Insulation is needed between the copper and the iron in the slots of a motor stator on a 300 V DC bus. Take radii from the motor's axis. Each slot is 4.25 mm wide at radius 51.8 and widens evenly to 7.1 mm at 68.1, then closes in a round bottom at 72. A 2.4 mm mouth opens it to the bore. The iron is 225 mm long, with sharp punched edges at both ends.

Enamelled wires, 1.25 mm thick, are laid in by hand through the mouth. A separate closing strip then slides in along the slot, with 3.5 mm legs inside your part. Resin follows. The slot runs at up to 130 °C; in an overload it can come near 155 °C, where thermistors in the winding stop the motor. There are 36 slots in a motor, so 108,000 a year.

A tough film that slides in from the end and leaves the most room for copper is the aim. A laminate of aramid paper, PET and aramid paper, class 155 °C and 0.25 mm thick in all, does it: it insulates 300 V easily, stands the overload as well as the 130 °C of normal running, and resists the scraping of wires laid by hand. It is cut on a steel-rule die and folded hot over a form, so it keeps the shape of the slot.

Plain PET film of the same thickness would do in normal running, but it fails the overload. It is rated for 130 °C, 25 °C short of the point where the motor stops, and if held there it turns brittle and can let a wire through to the iron. The closing strips and the phase insulation get as hot and are still specified in PET film. They must change to the same 0.25 mm laminate before any motor is wound, and their designer is asked to see to it.

The section is a U that follows flanks and round bottom with 0.02 mm of play. Its legs run right up to the tooth tips at radius 51.8. If they stopped lower, the closing strip's legs would have nothing to lap, and a wire could touch iron beside it.

The length is 231 mm. The 3 mm that stand out at each end keep the wires off the punched edges where they bend into the heads.

The model, in build123d:

```python
"""Slot liner."""

from functools import cache
from math import cos, radians, sin, tan
from build123d import *

STACK_L = 225
SLOTS = 36
SLOT_PITCH = 360 / SLOTS
TOOTH_W = 4.8
SLOT_FROM = 51.8
SLOT_TO = 72
FLANK = SLOT_PITCH / 2                                     # the teeth have parallel flanks, and the slots a round bottom
SLOT_CENTRE = (SLOT_TO + TOOTH_W / 2) / (1 + sin(radians(FLANK)))
SLOT_R = SLOT_TO - SLOT_CENTRE
FILM_T, LINER_PLAY, LINER_OUT = 0.25, 0.02, 3              # the liner is a laminate, aramid-PET-aramid of class 155 C; wedges and phase insulation must change to the same
LINER_L, LINER_FROM = STACK_L + 2 * LINER_OUT, SLOT_FROM + LINER_PLAY     # the liner runs up to the tooth tips
LINED = LINER_PLAY + FILM_T


def polar(r, angle):
    return r * cos(radians(angle)), r * sin(radians(angle))


def slot_tangent(inset):
    """Where a flank runs into the round bottom."""
    x, y = polar(SLOT_R - inset, 90 + FLANK)
    return SLOT_CENTRE + x, y


def slot_half(r, inset):
    """Half the slot's width at this radius."""
    x, y = slot_tangent(inset)
    return y - (x - r) * tan(radians(FLANK))


@cache
def slot_body(start, inset):
    """A slot from the radius start outward, taken in all round."""
    (x, y), half = slot_tangent(inset), slot_half(start, inset)
    with BuildSketch() as body:
        with BuildLine():
            Polyline((x, y), (start, half), (start, -half), (x, -y))
            ThreePointArc((x, -y), (SLOT_TO - inset, 0), (x, y))
        make_face()
    return body.sketch


with BuildPart() as liner:
    with BuildSketch():
        add(slot_body(LINER_FROM, LINER_PLAY))
        add(slot_body(LINER_FROM - 1, LINED), mode=Mode.SUBTRACT)
    extrude(amount=LINER_L)

result = liner.part
```
